- Carries a soft pad from a parallel gripper's jaw to a round part; one on each side.
- Datum: the gripper's front face, on the grip's centre line. Sizes run forward, then outward.
- Jaw: its outer side is 16 mm out when open and reaches 16 mm forward. M3 threads lie 5 and 12 mm forward; the screws are 20 mm long and should enter by about 5 mm.
- Part: 14 to 20 mm across, its axis 27.7 mm forward.
- Pad: from 21 to 60 mm forward, from 11 to 34 mm out, 20 mm high. It slips on from the front. Two M3 × 8 screws enter through its 3 mm outer wall, 41 and 52 mm forward.
- Each jaw closes by 5 mm with up to 50 N.
- 120 a year, two to a machine.

The finger has a thick root on the jaw and a thin blade inside the pad. The root is 15 mm thick, so the 20 mm screws enter the jaw by 5 mm. It starts 1 mm clear of the gripper and ends level with the jaw, 1.7 mm short of the largest part.

From there a 5.5 mm blade runs along the outside to 57 mm, which leaves the pad 14.5 mm of depth toward the part. The blade's M3 threads take the 5 mm of screw that passes the pad's wall.

The height is 16 mm, inside the 20 mm pad. If a part were gripped at the pad's very tip, 50 N × 44 mm would bend the blade's root to 27 MPa.

The shape is symmetrical top to bottom, so one piece serves both jaws when turned over. It is milled from 6061-T6 plate, with a 4.5 mm radius where blade meets root, and anodised.

The model, in build123d:

```python
"""Finger. From the gripper's nose. It is the same either way up."""

from build123d import *

REAR = (0, 1, 0)
CLEAR = {3: 3.4, 4: 4.5, 5: 5.5, 6: 6.6, 8: 9, 10: 11}
JAW_L = 16
JAW_OUT = 16
JAW_SCREWS = (5, 12)
FINGER_H, FINGER_L, FINGER_OUT, FINGER_BLADE = 16, 57, 31, 5.5
PAD_SCREWS = (41, 52)


def facing(spot, out, x=None):
    return Plane(origin=spot, x_dir=x, z_dir=out).location


def prism(points, height, plane=Plane.XY, mode=Mode.ADD):
    """An extruded outline; a third number at a corner is its radius."""
    with BuildSketch(plane) as outline:
        with BuildLine():
            Polyline(*[p[:2] for p in points], close=True)
        make_face()
        for u, v, r in (p for p in points if len(p) == 3):
            fillet(outline.vertices().sort_by_distance((u, v, 0))[0], r)
    extrude(outline.sketch, height, dir=plane.z_dir, mode=mode)


def drill(spots, out, d, depth, lead_in=0):
    below = dict(align=(Align.CENTER, Align.CENTER, Align.MAX), mode=Mode.SUBTRACT)
    with Locations(*[facing(s, out) for s in spots]):
        Cylinder(d / 2, depth, **below)
        if lead_in:
            Cone(d / 2, d / 2 + lead_in, lead_in, **below)


blade = FINGER_OUT - FINGER_BLADE
with BuildPart() as p:
    prism([(1, JAW_OUT), (JAW_L, JAW_OUT), (JAW_L, blade, 4.5), (FINGER_L, blade), (FINGER_L, FINGER_OUT), (1, FINGER_OUT)], FINGER_H, Plane.XY.offset(-FINGER_H / 2))
    drill([(x, FINGER_OUT, 0) for x in JAW_SCREWS], REAR, CLEAR[3], FINGER_OUT - JAW_OUT)
    drill([(x, FINGER_OUT, 0) for x in PAD_SCREWS], REAR, 3, FINGER_BLADE)

result = p.part
```
